- Horizontal top of the bracket that carries a press's lower tool. All positions are from the weld axis, y to the rear.
- On it lies an insulating plate 190 x 260 under the tool platen. Four M10 screws come up from below in insulating sleeves of 13.8 diameter, at (±80, ±105).
- Four legs of a fixture table stand on it at (±150, -105) and (±250, 98). Each has an M12 stud 18 long.
- Below are four 8 mm ribs, centred at x ±110 and ±301, and a 6 mm front plate with its face at y -140. At the rear is a vertical flange, its face at y 450.
- Load: 12 kN downward on the axis, at every weld.
- The platen must lie flat and level.
- Spatter and some cooling water. 20 a year.

This plate turns a welded bracket into a machine surface. It is laser-cut S235, 610 x 590 and 20 thick when finished, which reaches the outer faces of ribs and front plate, and the face of the flange. It is cut from 25 plate and welded on first, then faced down to 20, drilled and tapped, because welding would spoil any earlier flatness.

The inner ribs stand just outside the platen. With 12 kN spread over 190 between ribs 220 apart, the moment is 6 kN x (110 - 47.5) = 375 N·m. A strip as long as the insulating plate, 260 x 20²/6 = 17,300 mm³, then sees 22 MPa, without counting the platen's own stiffness.

The four platen holes are 14.5, which gives the sleeves 0.7 of play. The legs screw straight into M12 threads through the plate. Twenty millimetres takes their whole 18 mm studs, so no nuts are needed between the ribs.

CAD program (build123d, mm):

```python
"""Knee top."""

from build123d import *

COLUMN_Y0 = 960
KNEE_HALF = 305
KNEE_Y0 = 340
KNEE_T = 20
SEAT_T = 10
FLANGE_Y = COLUMN_Y0 - SEAT_T - KNEE_T
AXIS_Y = 480
SLEEVE_D = 13.8
PLATEN_SCREWS = (80, 105)
LEGS = [(-150, 375), (150, 375), (-250, 578), (250, 578)]
CUT = Mode.SUBTRACT


def both(v, middle=0):
    return (middle - v, middle + v)


def grid(xs, ys):
    return [(x, y) for x in xs for y in ys]


def corners(dx, dy, x=0, y=0):
    return grid(both(dx, x), both(dy, y))


def datum(u, v):
    """A sketch plane that takes the station's own sizes, with the piece's origin at u, v."""
    return Plane((-u, -v, 0))


def rect(x0, x1, y0, y1, r=0, mode=Mode.ADD):
    with Locations(((x0 + x1) / 2, (y0 + y1) / 2)):
        if r:
            RectangleRounded(abs(x1 - x0), abs(y1 - y0), r, mode=mode)
        else:
            Rectangle(abs(x1 - x0), abs(y1 - y0), mode=mode)


def circles(d, points):
    with Locations(*points):
        Circle(d / 2, mode=CUT)


with BuildPart() as piece:
    with BuildSketch(datum(0, AXIS_Y)):
        rect(*both(KNEE_HALF), KNEE_Y0, FLANGE_Y)
        circles(SLEEVE_D + 0.7, corners(*PLATEN_SCREWS, 0, AXIS_Y))
        circles(12, LEGS)
    extrude(amount=KNEE_T)

result = piece.part
```
